The open front of a telescope tube needs a cover that keeps out dust in storage and in the car. The tube's front ring has a flat face from 175.2 mm to about 184 mm across. Its mouth is 175.2 mm wide at the face and opens slightly inward. Nuts stand on the inside wall from 7 mm behind the face, and nothing may touch them. The cover must stay on when the tube is tipped or carried, yet come off with one gloved hand, and it must go on without being lined up. Temperatures run from -10 to 30 °C. Quantity is 3,000 a year.

A push fit on a mouth this wide needs something springy, or small errors in diameter make it either loose or stuck. The cap is moulded in polypropylene with 1.6 mm walls. A skirt about 174 mm across enters the mouth freely. Six small ribs on it stand about 0.5 mm proud of the mouth's radius, so they press the skirt inward and it grips.

The ribs taper over their last 2 mm, and the cap goes on at any angle. The plug is 6 mm deep and stops 1 mm short of the nuts.

An outer rim, 184 mm across and 9 mm high, rests on the ring's flat face and sets the depth. It also holds the cap's face 9 mm forward, which gives a glove an edge to pull. Skirt and rim have 1° of draft and point the same way, so the part leaves a simple mould.

The part in CadQuery (millimetres):

```python
"""Dust cap. Lies on its face. The rim rests on the front ring, and the skirt's ribs grip in its mouth."""

from math import radians, tan
import cadquery as cq

CAP_R, CAP_T, CAP_RIM, CAP_PLUG, CAP_SKIRT = 92, 1.6, 9, 6, 87.2  # the plug ends short of the front ring's nuts
CAP_RIBS, CAP_RIB, CAP_LEAD = 6, (87.1, 1.2, 0.9), (0.25, 2)  # the ribs stand 0.5 over the mouth and spring the skirt in


def slope(angle):
    return tan(radians(angle))


def turned(points):
    return cq.Workplane("XZ").polyline(points).close().revolve(360, (0, 0), (0, 1))


(r, root, top), (tip, lead), height = CAP_RIB, CAP_LEAD, CAP_RIM + CAP_PLUG
p = turned([(0, 0), (CAP_R, 0), (CAP_R - CAP_T * slope(1), CAP_T), (0, CAP_T)])
for outside, high in ((CAP_R, CAP_RIM), (CAP_SKIRT, height)):
    lean = high * slope(1)
    p = p.union(
        turned([(outside - CAP_T, 0), (outside, 0), (outside - lean, high), (outside - CAP_T + lean, high)])
    )

rib = turned([(0, 0), (root, 0), (top, height - lead - 0.5), (tip, height - 0.5), (0, height - 0.5)])
ribs = cq.Workplane("XY").polarArray(r, 0, 360, CAP_RIBS).eachpoint(rib.val())

result = p.union(ribs)
```
